- Closes the rear of a servo motor over its encoder and carries the feedback connector. IP65 in oil mist; 5,000 a year.
- Datum: motor axis and the rear bracket's flat seat, 132 across.
- Bracket: a round register, 74.6 across and 3.5 high; four M4 threads on a 95 circle, on the diagonals.
- Encoder: radius 36.5 near the seat, 29 further back; its plug ends 39.1 behind the seat.
- Connector: points up, its axis 24 behind the seat. Flange 38.1 square, self-sealing M3 x 10 screws, with O-rings under their heads, on a 29.36 square, rear shell 28.5, contacts 14 below the flange. Five leads loop between it and the encoder.
- Gaskets at both joints, 1.5 thick, are to be squeezed to 1.2 and no further.
- Room: 70 behind the seat, 68 above the axis to the connector's flange.
- It comes off for service.

The encoder is round but its connector needs a flat, so the section is a keyhole: an 82 mm round with a 42 wide box on top. It is die-cast in A380, with a slide for the connector's opening, then milled at both joints and painted.

The wall is 3.5 at the foot, which gives the gasket its land. The 75 mm cavity closes by 1.5 degrees and still slips over the 74.6 register, which centres it. The end wall is 2.5 thick and stands 3.4 behind the plug; the cover ends 45 behind the seat.

The box's flat is 60 above the axis, leaving its inside free for contacts and looped leads. The roof there is 5 to 6 thick, for the M3 threads. These run through to the inside, so the O-rings under the screws' heads must seal them.

Four ears, 6.2 thick, reach 1.2 past the gasket's face and alone bear on the bracket's seat. Four 5 mm stops of the same height do this job under the connector. Each gasket is squeezed by 20%, however hard the screws are pulled.

CAD program (build123d, mm):

```python
"""Encoder cover.

z = 0 is its gasket face, 1.2 behind the bracket's seat, on the motor's axis; z points to the rear and y up.
A name that ends in _AT is a distance from the motor's front flange face toward the rear.
"""

import math
from build123d import *

STOCK = 0.8  # on cast faces that are machined
DRAFT_OUT, DRAFT_IN = 1.5, 3
GASKET_GAP = 1.2
STOP_D = 5
CLEARANCE = {2: 2.2, 2.5: 2.7, 3: 3.4, 4: 4.5, 5: 5.5, 6: 6.6}
FRAME_AT = 20
FRAME_L = 157
REAR_AT = FRAME_AT + FRAME_L
REAR_T = 7
COVER_SEAT_AT = REAR_AT + REAR_T + 1
BODY_L, COVER_D, COVER_WALL, COVER_BOX_W, COVER_BOX_HEIGHT = 230, 82, 3.5, 42, 60  # the cover's wall and the box's width
COVER_AT = COVER_SEAT_AT + GASKET_GAP
COVER_L = BODY_L - COVER_AT
COVER_PCD = 95
EAR_R = 6
EAR_T = 5
GASKET_ROOM = 1.5
COVER_BOX_CAST = COVER_BOX_HEIGHT + 2 * GASKET_GAP
SIGNAL_SHELL = (38.1, 29.36, 31.75, 28.5, 30)  # shell 20, 1 1/4-18 UNEF
SIGNAL_AT = 209
UNDER_ROOF = (Align.CENTER, Align.CENTER, Align.MAX)


def polar(radius, angle):
    return radius * math.cos(math.radians(angle)), radius * math.sin(math.radians(angle))


def lean(height, angle):
    return height * math.tan(math.radians(angle))


def corners(spacing):
    return [(i * spacing / 2, j * spacing / 2) for i, j in ((1, 1), (-1, 1), (-1, -1), (1, -1))]


def on_diagonals(pcd):
    return [polar(pcd / 2, angle) for angle in (45, 135, 225, 315)]


def outline(points, plane=Plane.XY):
    """A polygon; a third number rounds that corner."""
    with BuildSketch(plane) as sketch:
        Polygon(*[p[:2] for p in points], align=None)
        for p in points:
            if len(p) > 2:
                fillet(sketch.vertices().sort_by_distance(p[:2])[0], p[2])
    return sketch.sketch


def half_section(points):
    """Radius and height, to be revolved about z."""
    return outline(points, Plane.XZ)


def cone(diameter, start, end, angle):
    """A boss or a core pin: its diameter at start, shrinking toward end."""
    with BuildPart() as pin:
        revolve(half_section([(0, start), (diameter / 2, start), (diameter / 2 - lean(abs(end - start), angle), end), (0, end)]), Axis.Z)
    return pin.part


def pocket(face, depth, angle=DRAFT_IN):
    """What a die's core takes out: drafted walls and a rounded floor."""
    with BuildPart() as core:
        extrude(face, depth)
        draft(core.faces().filter_by(lambda f: abs(f.normal_at().Z) < 0.5), Plane.XY.offset(face.center().Z), angle)
        fillet(core.edges().group_by(Axis.Z)[-1], 0.8)
    return core.part


def keyhole(diameter, width, height, z, corner):
    """The encoder cover's section: a round with a box on top."""
    with BuildSketch(Plane.XY.offset(z)) as section:
        with Locations(Rot(0, 0, 90)):
            Circle(diameter / 2)
        with Locations((0, height / 2)):
            Rectangle(width, height)
        fillet(section.vertices(), corner)
    return section.sketch


def ears(z):
    with BuildSketch(Plane.XY.offset(z)) as lugs:
        with PolarLocations(COVER_PCD / 2 - 3, 4, 45):
            SlotCenterToCenter(6, 2 * EAR_R)
    return lugs.sketch


def signal_hole(end=COVER_BOX_HEIGHT - 8):
    """The slide's core, from the box's cast top to the height end."""
    return cone(SIGNAL_SHELL[4] + 0.9, COVER_BOX_CAST, end, math.copysign(3.5, COVER_BOX_CAST - end))


def encoder_cover_casting():
    foot = -GASKET_GAP - STOCK
    with BuildPart() as casting:
        extrude(keyhole(COVER_D, COVER_BOX_W, COVER_BOX_CAST, foot, 3.5), COVER_L - foot, taper=1)
        fillet(casting.edges().group_by(Axis.Z)[-1], 2)
        extrude(ears(foot), EAR_T - foot, taper=DRAFT_IN)
        add(pocket(keyhole(COVER_D - 2 * COVER_WALL, COVER_BOX_W - 2 * COVER_WALL, COVER_BOX_HEIGHT - 5, foot, 2.4), COVER_L - foot - 2.5, DRAFT_OUT), mode=Mode.SUBTRACT)
        with Locations(*on_diagonals(COVER_PCD)):
            add(cone(CLEARANCE[4] - 0.1, EAR_T, foot, 4), mode=Mode.SUBTRACT)
        with Locations(Location((0, 0, SIGNAL_AT - COVER_AT), (-90, 0, 0))):
            add(signal_hole(), mode=Mode.SUBTRACT)
    return casting.part


top = Plane((0, COVER_BOX_HEIGHT, SIGNAL_AT - COVER_AT), x_dir=(0, 0, 1), z_dir=(0, 1, 0))
with BuildPart() as cover:
    add(encoder_cover_casting())
    split(bisect_by=Plane.XY.offset(-GASKET_GAP), keep=Keep.TOP)
    split(bisect_by=top, keep=Keep.BOTTOM)
    with BuildSketch():  # room for the gasket: the ears alone bear on the bracket
        Circle(COVER_D / 2 + GASKET_ROOM)
        Rectangle(COVER_BOX_W + 2 * GASKET_ROOM, 2 * COVER_BOX_CAST)
    extrude(amount=-GASKET_GAP, mode=Mode.SUBTRACT)
    with Locations(*on_diagonals(COVER_PCD)):
        Hole(CLEARANCE[4] / 2)
    with Locations(top), Locations(*[(x, y, GASKET_GAP) for x, y in corners(SIGNAL_SHELL[1])]):  # the signal gasket's stops
        Cylinder(STOP_D / 2, GASKET_GAP, align=UNDER_ROOF)
        Cylinder(1.5, GASKET_GAP + 7.5, align=UNDER_ROOF, mode=Mode.SUBTRACT)

result = cover.part
```
